Four of these hold M12 sensors that mark the positions of a sliding carriage, each looking up at its underside across a gap of 2 mm. Each is fixed to the underside of a slotted frame profile that takes M6 screws, and the sensor's axis lies 75 mm to the side of the slot's middle. The sensor and its two nuts, 17 mm across flats, weigh 34 g; on rough ground they may be shaken with 10 g. Position along the profile must be adjustable, and twelve brackets are needed a year.

The gap is set with the sensor's own two nuts, so the bracket only has to be flat and stiff enough. A plain tongue of 3.04 mm sheet does it, cut by laser with no bend.

It is 22 mm wide with round ends, which covers the nuts' 19.6 mm corners. One end has a 12.4 mm hole for the sensor, the other, 75 mm away, a 6.6 mm hole for a single M6 screw. With that loose, the bracket slides along the slot to any position.

Shaken with 10 g, the sensor weighs 3.4 N. On a 75 mm arm with 22 × 3.04³ / 12 = 51.5 mm⁴ the end moves 3.4 × 75³ / (3 × 70000 × 51.5) = 0.13 mm, small against the gap of 2. The weak spot is the single screw: a hard knock can turn the bracket, and then it must be set again.

CAD program (CadQuery, mm):

```python
"""Sensor bracket."""

import cadquery as cq

SHEET = 3.04
CLEAR = {3: 3.4, 4: 4.5, 5: 5.5, 6: 6.6, 8: 9}
BAR = 30
HALF = BAR / 2
FRAME_W = 370
MEMBER_X = FRAME_W / 2 - HALF
SENSOR_X = -95
SENSOR_D = 12

reach = SENSOR_X + MEMBER_X
holes = (
    cq.Workplane("XY")
    .circle(CLEAR[6] / 2)
    .moveTo(reach, 0)
    .circle((SENSOR_D + 0.4) / 2)
    .extrude(SHEET)
)
result = (
    cq.Workplane("XY")
    .moveTo(reach / 2, 0)
    .slot2D(reach + 22, 22)
    .extrude(SHEET)
    .cut(holes)
)
```
